The front half of a handheld fan's housing closes over the works, lets air out and keeps an 8.5 mm probe off a 70 mm impeller that reaches 9.6 mm ahead of the seam. Taking x across, y up and z forward from the fan's axis and the seam, in mm, it meets a rear shell of equal outline (90 ring, 26 wide handle to y −140) with rim catches at z −10, 3.2, 30 and 78 degrees each side of the top, and 2 × 8 screws headed at z −2.4, at (±8, −48) and (±4.6, −136.2); a 24.6 hub cap seated at z 17.2, with a 5.1 spigot and side hooks; a 12.4 × 6.4 bezel at y −56, with 1.8 holes 16 apart; a button anchor with a 1.8 hole at y −74.3; keyed ears at (±7.9, 44.7); LEDs at (±4.2, −45.2); a board 21.4 wide from y −45.3 to −66.3, its front at the seam, held at the upper screws; an 18.4 cell centred on the seam from y −67.3 to −132.3, with a foam pad squeezed to 2.8 between it and the front wall; and a side Micro-B socket at y −58. It must stay shut in a 1 m fall; 200,000 a year.

At 200,000 a year, guard and half-handle come as one ABS injection moulding with 2 mm walls in the handle.

Thirty spokes, 4 mm deep, leave gaps of 7.3 mm at most. All are oval and 1.5 mm wide, but for a flat-sided one of 3.5 mm at the bottom. They are deep along the airflow for stiffness and narrow across it.

Six hooks, 1 mm thick, reach the rear catches. Closing bends them by 0.58 mm. Where the 1.2 mm lip stiffens their roots, 9 mm is left to bend: 1.5 × 1 × 0.58 / 9² = 1.1% strain. Their barbs are square, so a pull doesn't cam them out, and one slide forms all six. They have 0.2 mm of latch play, so they hold the rim but don't clamp it.

Four bosses of 4.2 mm with 1.6 mm pilots take the screws. Three 1.6 mm pins are heat-staked over bezel and button anchor, which keeps fasteners off the visible face. The hub has a central seat, a bore and two slots for the cap.

The model, in FreeCAD:

```python
"""Front shell."""

from math import cos, radians, sin, sqrt, tan

import FreeCAD as App
import Part
from FreeCAD import Vector

AXIS_HEIGHT, GUARD_R = 140, 45
BORE_R = 42.3  # the rim is a few tenths thicker behind its face, to hold the hooks
HANDLE_W, FLAT_W, FOOT_R, EDGE_R = 26, 11, 6, 0.7
NECK_ANGLE = 19.5  # where the neck's blend leaves the rim, from straight down
HALF_DEPTH, WALL, RIB_T, DRAFT, PLAY = 14, 2, 1.2, 1, 0.1
LATCH_PLAY = 0.2  # behind a barb, so that it always falls in
LIP_T, LIP_H, LIP_GAP, LIP_GAP_YS = 0.95, 1.2, 30, (46, -54, -146)  # gaps at ears, board and foot
HOOKS = [(3.2, 2.2), (30, 5), (78, 5)]  # pairs of rim hooks between spokes, the first between the ears: degrees from up, width
HOOK_L, HOOK_T, HOOK_BARB, HOOK_TIP = 10, 1, 0.6, 1.7  # barb and catch are square, so a pull doesn't cam them apart
HOOK_BACK, HOOK_REACH = BORE_R + HOOK_T, HOOK_L + LATCH_PLAY
INNER_FACE = HALF_DEPTH - WALL
SPOKES, SPOKE_W, WIDE_SPOKE_W, HUB_R = 30, 1.5, 3.5, 14.1
SPOKE_DEPTH, SPOKE_Z, DOME = 4, 11.7, 8.5  # spokes rise from the rim at the dome's angle
SPOKE_END_R, SPOKE_L = BORE_R + 1.2, 30.4  # both ends are buried
CAP_R, CAP_GROOVE = 12.3, 0.4
HUB_FACE = 18.5
CAP_SEAT = 17.2
CAP_FLOOR = 15.7
CAP_CATCH = 12.4
CAP_SPRING = 0.25  # the cap bears at its middle; its edge flexes into this gap, and holds the barbs tight
SPIGOT_R = 2.5
SPIGOT_L = 3.2
EAR_X, EAR_Y, EAR_LEAN, EAR_ROOT_R = 7.9, 44.7, 3, 3.3
PEG_L = 2.8
PEG_TAPER = 0.2
KEY_W, KEY_L, KEY_T, GLUE_GAP = 4, 13, 1.1, 0.08  # a bar across the peg's end, under a ledge of each shell
BUTTON_Y = -56
BEZEL_W, BEZEL_L = 6.4, 12.4
FLANGE_T = 1
BUTTON_GAP = 0.35  # between its flange and the bezel, so that a tall switch is never held down
ARM_L = 16
ANCHOR_L = 4.6
STAKE_PITCH, STAKE_R, STAKE_HEAD_R, STAKE_HEAD_H = 16, 0.8, 1.4, 0.8
BEZEL_BACK = INNER_FACE - FLANGE_T
ARM_TOP, ANCHOR_Y = BEZEL_BACK - BUTTON_GAP, -ARM_L - ANCHOR_L / 2
BOARD_W = 21.4
PORT_Y, PORT_Z, PORT_W, PORT_H = -2, 1.3, 8.4, 3.4  # opening for the USB Micro-B socket
RELIEF_W, RELIEF_H = 13, 1.2  # the neck posts are cut back over the LEDs' solder joints
LED_X = 4.2
LED_Y = -45.2
LED_Z = 0.25
LED_R = 1.5
LED_FLANGE_R = 1.9
LED_FLANGE_T = 1
NECK_SCREWS, FOOT_SCREWS = [(-8, -48), (8, -48)], [(-4.6, -136.2), (4.6, -136.2)]
PILOT_D = 1.6
PILOT_DEPTH = 9.5
BOSS_R = 2.1
SCREWS = NECK_SCREWS + FOOT_SCREWS
SLOPE = tan(radians(DRAFT))


def polar(r, clockwise):
    return r * sin(radians(clockwise)), r * cos(radians(clockwise))


def dome_z(r):
    """Height of the middle of the spokes at radius r."""
    return SPOKE_Z + (BORE_R - r) * tan(radians(DOME))


def handle_x(z, inset=0):
    """Half width of the handle: each side is an arc, centred just past the seam for draft."""
    past, rise = 0.5, (HANDLE_W - FLAT_W) / 2
    r = (rise**2 + (HALF_DEPTH + past) ** 2) / (2 * rise)
    return HANDLE_W / 2 - r + sqrt((r - inset) ** 2 - (z + past) ** 2)


def about_z(part, angle):
    return part.rotated(Vector(0, 0, 0), Vector(0, 0, 1), angle)


def z_to_y(part):
    """Lay a part down, so that its top points to +Y."""
    return part.rotated(Vector(0, 0, 0), Vector(1, 0, 0), -90)


def wire(curves):
    return Part.Wire([curve.toShape() for curve in curves])


def turned(points, angle=360):
    """A profile of (radius, z) or (radius, z, corner radius), revolved about Z and centred on +X."""
    corners = [Vector(p[0], 0, p[1]) for p in points]
    stops = []
    for k, (p, here) in enumerate(zip(points, corners)):
        if len(p) == 3:
            back = (corners[k - 1] - here).normalize()
            ahead = (corners[(k + 1) % len(corners)] - here).normalize()
            half = back.getAngle(ahead) / 2
            setback = p[2] / tan(half)
            middle = here + (back + ahead).normalize() * (p[2] / sin(half) - p[2])
            stops.append([here + back * setback, middle, here + ahead * setback])
        else:
            stops.append([here])
    curves = []
    for stop, following in zip(stops, stops[1:] + stops[:1]):
        if len(stop) == 3:
            curves.append(Part.Arc(*stop))
        curves.append(Part.LineSegment(stop[-1], following[0]))
    part = Part.Face(wire(curves)).revolve(Vector(0, 0, 0), Vector(0, 0, 1), angle)
    return about_z(part, -angle / 2) if angle < 360 else part


def block(x, y, width, length, z0, z1, draft=0.75):
    """A block of this size at z0, which grows by its draft down toward z1."""
    height, half_w, half_l = z0 - z1, width / 2, length / 2
    grow = height * tan(radians(draft))
    wedge = Part.makeWedge(-half_w, 0, -half_l, -half_l - grow, -half_w - grow,
                           half_w, height, half_l, half_l + grow, half_w + grow)
    return z_to_y(wedge).translated(Vector(x, y, z0))


def cones(places, r0, r1, height):
    """Upright cones from the seam."""
    return Part.makeCompound([Part.makeCone(r0, r1, height, Vector(x, y, 0)) for x, y in places])


def outline(z, inset):
    """Rim, neck and handle, as seen from the front at height z."""
    r, x, s = GUARD_R - inset - z * SLOPE, handle_x(z, inset), sin(radians(NECK_ANGLE))
    blend = (r * s - x) / (1 - s)
    (rim_x, rim_y), neck_y = polar(r, 180 - NECK_ANGLE), -(r + blend) * cos(radians(NECK_ANGLE))
    half_turn = radians(90 - NECK_ANGLE) / 2
    mid_x, mid_y = x + blend * (1 - cos(half_turn)), neck_y + blend * sin(half_turn)
    rim_right, rim_left = Vector(rim_x, rim_y, 0), Vector(-rim_x, rim_y, 0)
    neck_right, neck_left = Vector(x, neck_y, 0), Vector(-x, neck_y, 0)
    foot_right, foot_left = Vector(x, -AXIS_HEIGHT - 2, 0), Vector(-x, -AXIS_HEIGHT - 2, 0)
    return wire([
        Part.Arc(rim_right, Vector(0, r, 0), rim_left),
        Part.Arc(rim_left, Vector(-mid_x, mid_y, 0), neck_left),
        Part.LineSegment(neck_left, foot_left),
        Part.LineSegment(foot_left, foot_right),
        Part.LineSegment(foot_right, neck_right),
        Part.Arc(neck_right, Vector(mid_x, mid_y, 0), rim_right),
    ])


def body(inset=0, start=0):
    """Half the housing as a solid, or the same so much further in."""
    top, foot = HALF_DEPTH - inset, inset - AXIS_HEIGHT
    levels = [start + (top + 0.3 - start) * k / 7 for k in range(8)]
    sections = [outline(z, inset).translated(Vector(0, 0, z)) for z in levels]
    profile = [(foot - 3 * SLOPE, -3), (2 * GUARD_R, -3), (2 * GUARD_R, top), (foot + top * SLOPE, top)]
    side = Part.Face(Part.makePolygon([Vector(-2 * GUARD_R, y, z) for y, z in profile + profile[:1]]))
    side = side.extrude(Vector(4 * GUARD_R, 0, 0))
    corner = Vector(0, foot + top * SLOPE, top)
    side = side.makeFillet(FOOT_R - inset, [min(side.Edges, key=lambda e: (e.CenterOfMass - corner).Length)])
    part = Part.makeLoft(sections, True, False, False, 8).common(side).Solids[0]
    if not inset:
        # Round the front and the foot, but not the edges that run across the handle
        edges = [e for face in part.Faces if isinstance(face.Surface, (Part.Plane, Part.Cylinder))
                 for e in face.Edges if e.CenterOfMass.z > 1 and e.BoundBox.YLength > 0.05]
        part = part.makeFillet(EDGE_R, edges)
    return part


def hollows(ribs):
    """The room in a shell's handle, round its posts and ribs, and the bore of its rim."""
    handle = body(WALL, -2).cut(Part.makeCone(GUARD_R - 0.3, GUARD_R, HALF_DEPTH)).cut(ribs)
    waist, top = SPOKE_Z - 0.3, HALF_DEPTH + 0.05
    r = BORE_R - waist * SLOPE
    return [handle, turned([(0, -2), (BORE_R + 2 * SLOPE, -2), (r, waist), (r, waist + 0.7),
                            (r + 0.5, top, EDGE_R), (r + 1.5, top), (r + 1.5, top + 1), (0, top + 1)])]


def lip(height):
    """The step that locates the shells on each other."""
    sections = [outline(0, WALL - LIP_T + abs(z) * 2 * SLOPE).translated(Vector(0, 0, z)) for z in (0, height)]
    part = Part.makeLoft(sections, True)
    for y in LIP_GAP_YS:
        part = part.cut(Part.makeBox(LIP_GAP, LIP_GAP, HALF_DEPTH,
                                     Vector(-LIP_GAP / 2, y - LIP_GAP / 2, -HALF_DEPTH / 2)))
    return part


def spokes(bottom_width):
    """A guard's spokes: oval, but for the wide one at the bottom."""
    inward = App.Placement(Vector(0, SPOKE_END_R, dome_z(SPOKE_END_R)), App.Rotation(Vector(1, 0, 0), 90 - DOME))
    ellipse = Part.Ellipse(Vector(0, SPOKE_DEPTH / 2, 0), Vector(SPOKE_W / 2, 0, 0), Vector(0, 0, 0))
    oval = Part.Face(wire([ellipse])).extrude(Vector(0, 0, SPOKE_L))
    oval.Placement = inward
    wide = Part.makeBox(bottom_width, SPOKE_DEPTH, SPOKE_L, Vector(-bottom_width / 2, -SPOKE_DEPTH / 2, 0))
    wide = wide.makeFillet(0.4, [e for e in wide.Edges if e.BoundBox.ZLength > 1])
    wide.Placement = inward
    return [about_z(wide, 180), *(about_z(oval, k * 360 / SPOKES) for k in range(SPOKES) if k != SPOKES // 2)]


def peg_seat(play):
    """The seat of an ear's tapered root and its key, which runs on through the rim."""
    r, end = EAR_ROOT_R + play, -PEG_L - WALL
    key = block(0, KEY_T - 2 * PEG_L + play, KEY_W + 2 * play, 2 * PEG_L, 0, -KEY_L / 2 - 2 * play, -0.6)
    key = key.fuse(key.rotated(Vector(0, 0, 0), Vector(0, 1, 0), 180))
    root = turned([(0, 0.3), (r, 0), (r + end * PEG_TAPER, end), (0, end)])
    return key.fuse(z_to_y(root)).removeSplitter()


def seam_openings():
    """Holes for the ears' pegs, the LEDs and the USB socket, which both shells share."""
    r, flange, step = LED_R + PLAY, LED_FLANGE_R + PLAY, LED_FLANGE_T + PLAY
    seat = peg_seat(GLUE_GAP)
    lamp = z_to_y(turned([(0, 4), (r, 4), (r, step), (flange, step), (flange, -0.3), (0, -0.3)]))
    port = Part.makeBox(2 * WALL, PORT_W, PORT_H,
                        Vector(BOARD_W / 2 - 0.5, BUTTON_Y + PORT_Y - PORT_W / 2, PORT_Z - PORT_H / 2))
    port = port.makeFillet(0.4, [e for e in port.Edges if e.BoundBox.XLength > 1])
    return [*(about_z(seat, -s * EAR_LEAN).translated(Vector(s * EAR_X, EAR_Y, 0)) for s in (-1, 1)),
            *(lamp.translated(Vector(s * LED_X, LED_Y, LED_Z)) for s in (-1, 1)), port]


def arc_strip(points, width, z0, z1, draft):
    """A hook: a revolved profile between two drafted sides."""
    return turned(points, 30).common(block(points[0][0], 0, 6, width, z0, z1, draft))


barb, tip, hub_in, floor = HOOK_BACK + HOOK_BARB, -HOOK_REACH - HOOK_TIP, CAP_R + CAP_GROOVE, CAP_SEAT - CAP_SPRING
hook = [(BORE_R, 0), (HOOK_BACK, 0), (HOOK_BACK, -HOOK_REACH), (barb, -HOOK_REACH), (barb - 0.03, -HOOK_REACH - 0.3),
        (HOOK_BACK - 0.1, tip), (BORE_R + 0.11, tip)]
bosses = cones(SCREWS, BOSS_R, BOSS_R + HALF_DEPTH * SLOPE, HALF_DEPTH).cut(
    block(0, NECK_SCREWS[0][1], RELIEF_W, 3 * BOSS_R, RELIEF_H, -1)
)

shell = body().fuse(lip(-LIP_H))
for hollow in hollows(bosses):
    shell = shell.cut(hollow)
shell = shell.fuse([about_z(arc_strip(hook, width, 0, tip, -DRAFT), 90 + s * angle)
                    for angle, width in HOOKS for s in (-1, 1)])

# Hub, with a seat, a collar and two slots for the cap
shell = shell.fuse(turned([
    (SPIGOT_R + 0.3, CAP_SEAT), (SPIGOT_R + RIB_T, CAP_SEAT), (SPIGOT_R + 2 * RIB_T, floor), (hub_in, floor), (hub_in, HUB_FACE, 0.35),
    (HUB_R, HUB_FACE, 0.35), (HUB_R, CAP_FLOOR), (HUB_R - 0.1, CAP_CATCH), (hub_in + 0.05, CAP_CATCH), (hub_in, CAP_FLOOR),
    (SPIGOT_R + RIB_T + 0.05, CAP_FLOOR), (SPIGOT_R + RIB_T, CAP_SEAT - SPIGOT_L), (SPIGOT_R, CAP_SEAT - SPIGOT_L), (SPIGOT_R, CAP_SEAT - 0.3)]))
slot = turned([(hub_in - 2, CAP_FLOOR - PLAY), (hub_in, CAP_FLOOR - PLAY), (hub_in, CAP_SEAT), (hub_in - 2, CAP_SEAT)], 26)
shell = shell.cut(slot).cut(about_z(slot, 180))
shell = shell.fuse(spokes(WIDE_SPOKE_W))
for opening in seam_openings():
    shell = shell.cut(opening)
shell = shell.cut(cones(SCREWS, PILOT_D / 2 + 0.03, PILOT_D / 2 - 0.09, PILOT_DEPTH))

# Opening for the bezel, two pins that are staked over its flange, and one over the button's anchor
# The heads are drawn as staked: the pins are moulded straight, and stand 2.45 mm past flange and anchor
end_r, end_y = BEZEL_W / 2 + PLAY, (BEZEL_L - BEZEL_W) / 2
bezel = Part.Face(wire([
    Part.LineSegment(Vector(end_r, -end_y, 0), Vector(end_r, end_y, 0)),
    Part.Arc(Vector(end_r, end_y, 0), Vector(0, end_y + end_r, 0), Vector(-end_r, end_y, 0)),
    Part.LineSegment(Vector(-end_r, end_y, 0), Vector(-end_r, -end_y, 0)),
    Part.Arc(Vector(-end_r, -end_y, 0), Vector(0, -end_y - end_r, 0), Vector(end_r, -end_y, 0)),
])).extrude(Vector(0, 0, 2 * WALL))
shell = shell.cut(bezel.translated(Vector(0, BUTTON_Y, BEZEL_BACK)))
for y, z in [(STAKE_PITCH / 2, BEZEL_BACK), (-STAKE_PITCH / 2, BEZEL_BACK), (ANCHOR_Y, ARM_TOP)]:
    pin = turned([(0, z - STAKE_HEAD_H), (STAKE_HEAD_R, z - STAKE_HEAD_H), (STAKE_HEAD_R, z), (STAKE_R, z),
                  (STAKE_R + WALL * SLOPE, z + WALL), (0, z + WALL)])
    shell = shell.fuse(pin.translated(Vector(0, BUTTON_Y + y, 0)))

result = shell.removeSplitter()
Part.show(result)
```
